Design the breathing mask on a toy robot's face, a decorative piece in a contrasting metallic colour. It sits on the flat front of an ABS jaw at y -21.8 from the head's axis (the front is -y), 15 mm wide and from z 291.5 to 306 above the floor. The jaw's edges are rounded 0.6 mm, so its front is flat only from z 292.1 to 305.4; below the jaw the helmet falls back. Over it the visor's window opens at z 306.4 and should stay clear from z 308; ahead of it a microphone boom passes at y -28.5 and beyond, between z 287 and 292. The mask must stay on when the toy is dropped from 0.8 m, and nothing on it may be sharp. Annual quantity: 100,000.

A solid block almost 6 mm deep would sink as it cools, so the mask is a hollow moulding, open at the back. ABS takes the copper colour and cements to the ABS jaw.

Two blocks make the shape. The mouth is about 13 mm wide and stands 3.6 mm off the jaw. The chin is narrower and stands 5.6 mm off, to y -27.4 at z 296.2. It falls back to y -26 at the bottom, which leaves about 2.7 mm to the microphone boom.

Walls are 1.3 mm, and their rims lie in one plane at y -21.8. That plane is both the cement face and the mould's parting, so the seam is hidden against the jaw. The outer edges in front of that plane are rounded 0.5 mm; the rim's own edges are left sharp, as they lie on the jaw. The top ends at z 305, below the window.

The rim runs from z 292.5 to 305, which is 0.4 mm inside the jaw's flat at either end, so the whole rim is cemented and no edge of it is bare. A mouth up to z 307 would stand 1 mm above the jaw with a bare edge of 54°, which is sharp, and its rim, from z 305.4 up, would get no cement. A chin down to z 289 would hang 2.5 mm below the jaw, where its edge would be bare too and its hollow would gape by 1.2 mm. The chin's lower front edge is at z 293 for the same reason: the walls run back to the jaw from there, so with that edge at z 289.4 the rim would still end at z 289.3. The mouth ends 1 mm above the chin, at z 293.5. If the two ended level, their undersides would lie within 0.1 mm of each other and leave a ragged line.

The model, in CadQuery:

```python
"""Mouth guard. Two hollow blocks, cemented on the jaw."""

import cadquery as cq

EDGE = 0.5  # edge radius of armour()
WALL = 1.3
JAW_Y = -21.8
INSIDE = cq.Vector(0, -23, 296)  # a point within both blocks
# Their rim stays on the jaw's flat, which runs from z 292.1 to 305.4
MOUTH = [(6.4, JAW_Y, 303.4), (4.6, JAW_Y, 305), (6.4, JAW_Y, 293.5), (4.2, -25.4, 304.4), (4.2, -25.4, 294)]
CHIN = [(3.9, JAW_Y, 298), (3.4, -27.6, 296.5), (3.3, -26, 293), (3.6, JAW_Y, 292.5)]


def flipped(points):
    return [(-p[0], *p[1:]) for p in points]


def across(p, q):
    """Three corners of a facet that runs from side to side."""
    return [p, q, *flipped([p])]


def facet(facets, wall):
    """A faceted block, each facet set in by the wall; it runs on 1.5 past the seam."""
    block = cq.Workplane("XY").box(40, 30, 30).translate((0, JAW_Y + 1.5 - 15, 298))
    for corners in facets:
        a, b, c = [cq.Vector(*p) for p in corners]
        normal = (b - a).cross(c - a).normalized()
        if normal.dot(a - INSIDE) < 0:
            normal = normal * -1
        plane = cq.Plane(a - normal * wall, b - a, normal)
        block = block.cut(cq.Workplane(plane).rect(200, 200).extrude(100))
    return block.solids()


def armour(facets):
    """A faceted block with rounded edges, which stands on the seam."""
    core = facet(facets, EDGE)
    rounded = core.union(core.shell(EDGE))
    behind = cq.Workplane("XY").box(60, 20, 60).translate((0, JAW_Y + 10, 298))
    return rounded.cut(behind)


side, top, low, front_top, front_low = MOUTH
mouth_sides = [[side, low, front_top], [side, top, front_top]]
mouth = [
    across(top, front_top),
    across(front_top, front_low),
    across(front_low, low),
    *mouth_sides,
    *[flipped(f) for f in mouth_sides],
]

top, front_top, front_low, low = CHIN
chin_side = [top, front_top, low]
chin = [
    across(top, front_top),
    across(front_top, front_low),
    across(front_low, low),
    chin_side,
    flipped(chin_side),
]

guard = armour(mouth).union(armour(chin))
for block in (mouth, chin):
    guard = guard.cut(facet(block, WALL))

result = guard
```
